- Connects two pins in a robot finger, so that the outer joint curls together with the knuckle.
- Both pins are 2 mm in diameter, parallel, and 30.39 mm apart.
- It runs in a slot 1.4 mm wide.
- Each pin sits 5 mm from the centre of a 3 mm joint pin that crosses the same slot. During the motion the line between the link's pins comes within 3.36 mm of such a centre.
- Working load: 42 N, in tension. Each end turns through roughly a right angle on its pin.
- Play here shows up as a loose fingertip.
- Fifty a year; greased, indoors.

A flat tension strap does this job, cut by laser from 1 mm 304 stainless sheet. In the 1.4 mm slot that leaves 0.2 mm on each side.

The joint pins limit the width. With 3.36 mm to the pin's centre and 1.5 mm for its radius, half the strap must stay under 1.86 mm. I take 2.4 mm in all, which clears the pin by 0.66 mm.

The eyes are 4.4 mm across, so the metal beside the hole, 4.4 - 2.03 = 2.37 mm in total, nearly matches the strap. The stress there is 42 / 2.37 = 18 MPa, low for this steel.

A laser-cut hole is too rough for a pivot, so both are reamed to 2.03 mm. That is 0.03 mm of play, enough to turn freely without a slack fingertip. Tumbling takes off the burrs that would scrape the slot.

The part in build123d (millimetres):

```python
"""Link."""

import math
from build123d import *

LINK_RUN = 0.03
FIRST_L = 31
LINK_PIN_D = 2
CRANK_R = 5
GROUND_ANGLE = -32
CRANK_ANGLE = 55
LINK_T = 1
LINK_W = 2.4
LINK_EYE = 4.4


def polar(r, angle):
    return r * math.cos(math.radians(angle)), r * math.sin(math.radians(angle))


GROUND_PIN = polar(CRANK_R, GROUND_ANGLE)
CRANK_PIN = polar(CRANK_R, CRANK_ANGLE)
LINK_L = math.dist(GROUND_PIN, (FIRST_L + CRANK_PIN[0], CRANK_PIN[1]))

with BuildPart() as link:
    with BuildSketch():
        with Locations((LINK_L / 2, 0)):
            Rectangle(LINK_L, LINK_W)
        with Locations((0, 0), (LINK_L, 0)):
            Circle(LINK_EYE / 2)
            Circle((LINK_PIN_D + LINK_RUN) / 2, mode=Mode.SUBTRACT)
    extrude(amount=LINK_T)

result = link.part
```
